Behind the knife of a cloth cutter, a 2.5 mm steel standard runs through the cut. The cloth on its far side must be eased away from the machine as it passes.

Datum: the standard's far face; x runs back from the knife's axle, heights are above the table.

- The standard's front edge is at x −14. Its ground slope reaches the far face at x −9.
- Two M2.5 countersunk screws, 4 mm long, come through the standard from the knife's side at x 2 and 10, height 27 mm. They reach 1.55 mm past the far face.
- The deck is at 9 mm and the gearbox's underside at 35 mm.
- Cloth slides along the part at walking pace or slower. No edge or screw may catch a thread.

Needed: 4,000 a year.

Cloth should meet one continuous slope, so the plate starts at x −9, where the standard's own slope ends. Its front is ground at 15° to an edge 0.1 mm thick. The grinding takes about 7 mm of length and stops just short of the first screw.

I use 2 mm DC01 sheet, laser-cut, bent and zinc-plated. The two holes are tapped M2.5 in the plate itself. The screws reach 1.55 mm into it and end 0.45 mm below its outer face, so nothing stands out and no nuts are needed.

The plate is 12 mm high, from 21 to 33 mm above the table, which leaves 2 mm under the gearbox. Only cloth more than 12 mm above the deck meets it. Flat as far as the screws need, it bends outward at x 17 by about 21°. Its tail at x 30 stands 5 mm further out and pushes the cloth aside.

The part in CadQuery (millimetres):

```python
"""Guide plate. x runs back from the knife's axle and z up from the table; y grows away from the knife, with the standard's far face at y 4."""

from math import atan2, cos, radians, sin, tan
import cadquery as cq

AXLE_Z = 56
PAD_Z = -4
GUIDE_SCREWS, GUIDE_PLATE_T, GUIDE_PLATE_H = [(2, -29), (10, -29)], 2, 12
FEATHER_X, FEATHER_ANGLE, FEATHER_LAND = -9, 15, 0.1  # the guide plate's front edge


def bent(t, r, start, bend, end, z0, z1):
    """A sheet t thick along its middle line, bent up with the inside radius r, from z0 to z1."""
    angle = atan2(end[1] - bend[1], end[0] - bend[0])
    dx, dy = t / 2 * sin(angle), t / 2 * cos(angle)
    miter = t / 2 * tan(angle / 2)
    inside = (bend[0] - miter, bend[1] + t / 2)
    outside = (bend[0] + miter, bend[1] - t / 2)
    middle = (z0 + z1) / 2
    return (
        cq.Workplane("XY", origin=(0, 0, z0))
        .polyline([
            (start[0], start[1] - t / 2),
            outside,
            (end[0] + dx, end[1] - dy),
            (end[0] - dx, end[1] + dy),
            inside,
            (start[0], start[1] + t / 2),
        ])
        .close()
        .extrude(z1 - z0)
        .edges(cq.selectors.NearestToPointSelector((*inside, middle)))
        .fillet(r)
        .edges(cq.selectors.NearestToPointSelector((*outside, middle)))
        .fillet(r + t)
    )


ground = True

t, z, half = GUIDE_PLATE_T, AXLE_Z + GUIDE_SCREWS[0][1], GUIDE_PLATE_H / 2
y = t / 2 - PAD_Z
p = bent(t, t, (FEATHER_X, y), (17, y), (30, y + 5), z - half, z + half)
holes = (
    cq.Workplane("XZ", origin=(0, -PAD_Z, AXLE_Z))
    .pushPoints(GUIDE_SCREWS)
    .circle(2.5 / 2)
    .extrude(-t)
)
p = p.cut(holes)
if ground:
    bevel = (
        cq.Workplane("XY", origin=(FEATHER_X, FEATHER_LAND - PAD_Z, z))
        .polyline([(t / tan(radians(FEATHER_ANGLE)), t), (-1, t), (-1, 0), (0, 0)])
        .close()
        .extrude(GUIDE_PLATE_H, both=True)
    )
    p = p.cut(bevel)

result = p
```
